Please design the hollow rotor shaft of a robot's joint drive, 120 a year. It carries the motor's magnets, turns a strain wave reducer and is held by a brake, at up to 800 rpm and 3.2 N m.

Zero is the inner face of the locating bearing, plus is toward the reducer. Along the axis sit:
- brake disc, bore 25, from −20.5 to −9.5, 4 mm keyway
- bearing 25 × 37 × 7, from −7 to 0, which must locate the shaft both ways
- its retaining plate, bore 33.5, from 0 to 1.5
- magnet ring, bore 51, from 7.5 to 34.5, bonded
- seal ring, bore 25, from 36 to 43
- wave generator, bore 25, from 43 to 56, 4 mm keyway
- floating bearing 25 × 37 × 7, from 65 to 72

A fixed-length cable tube of 15 mm diameter runs through the middle.

The magnets need a 51 mm seat on a 25 mm shaft, so most of the mass is in that drum. In 7075-T6 the shaft weighs about 0.2 kg; in steel it would be nearly 0.6. The shaft is turned from both ends, then keyseated.

The bore is 17 mm, 1 mm clear of the cable tube all round. At 3.2 N m the 25 × 17 section sees only 1.3 MPa, so the features set the wall, not the torque. Under the 2.5 mm keyseats 1.5 mm remains.

The locating bearing sits on 25.01 mm against a 28.5 mm shoulder, which passes the retaining plate. A circlip groove behind it holds the other way. The other 25 mm seats are 24.98, so that parts slide on and the far bearing can float.

A 55 mm collar, 2 mm wide, stops the magnet ring at 7.5. Its seat is 50.97 mm, which leaves room for adhesive.

CAD program (CadQuery, mm):

```python
"""Large rotor shaft. z = 0 is the drive's output face; the brief's zero lies at z = -86, and its plus is +z."""

import cadquery as cq

LEAD = 0.5  # lead-in of seats, spigots and shaft ends
PLAY = 0.04  # half of it comes off the diameter of the sliding seats
SNUG = 0.01  # interference of the locating bearing's seat, k5
length, stack, coil, bore = 46, 23, 5.5, 51
CAN_END = 8.5
ROTOR_JOURNAL = 25
ROTOR_BORE = 17
ROTOR_TOP = -14
BAFFLE_GAP = 2
SEAL_RING = (-4, 3)

stack_z = -length - BAFFLE_GAP - coil - stack
can_floor = stack_z - coil - 4
brake_z = can_floor - CAN_END
start = brake_z - 13

ROTOR_KEY = (4, 8)
rotor_clip = (23.9, can_floor - 8.3, can_floor - 7)  # Groove to DIN 471, 25, under the locating bearing.
rotor_keys = (9 - length, brake_z - 7)

inner = ROTOR_BORE / 2
sliding = (ROTOR_JOURNAL - PLAY / 2) / 2
locating = (ROTOR_JOURNAL + SNUG) / 2
shoulder = 28.5 / 2
flange = (bore + 4) / 2
seat = (bore - 0.03) / 2
seat_top = SEAL_RING[0] - length

# Half section of the turned piece about z. Outer corners get a lead-in.
shaft = (
    cq.Workplane("XZ")
    .polyline([
        (inner + LEAD, start),
        (sliding - LEAD, start),
        (sliding, start + LEAD),
        (sliding, can_floor - 7.5),
        (locating, can_floor - 7.5),
        (locating, can_floor),
        (shoulder - LEAD, can_floor),
        (shoulder, can_floor + LEAD),
        (shoulder, stack_z - 4),
        (flange - LEAD, stack_z - 4),
        (flange, stack_z - 4 + LEAD),
        (flange, stack_z - 2 - LEAD),
        (flange - LEAD, stack_z - 2),
        (seat, stack_z - 2),
        (seat, seat_top - LEAD),
        (seat - LEAD, seat_top),
        (sliding, seat_top),
        (sliding, ROTOR_TOP - LEAD),
        (sliding - LEAD, ROTOR_TOP),
        (inner + LEAD, ROTOR_TOP),
        (inner, ROTOR_TOP - LEAD),
        (inner, start + LEAD),
    ])
    .close()
    .revolve(360, (0, 0), (0, 1))
)

clip_d, clip_low, clip_high = rotor_clip
ring_groove = (
    cq.Workplane("XY", origin=(0, 0, clip_low))
    .circle((ROTOR_JOURNAL + 2) / 2)
    .circle(clip_d / 2)
    .extrude(clip_high - clip_low)
)

# Keyseats to DIN 6885, on the shaft's +x side.
key_width, key_length = ROTOR_KEY
keyseats = (
    cq.Workplane("YZ", origin=(ROTOR_JOURNAL / 2, 0, 0))
    .pushPoints([(0, z) for z in rotor_keys])
    .slot2D(key_length, key_width, 90)
    .extrude(-2.5)
)

result = shaft.cut(ring_groove).cut(keyseats)
```
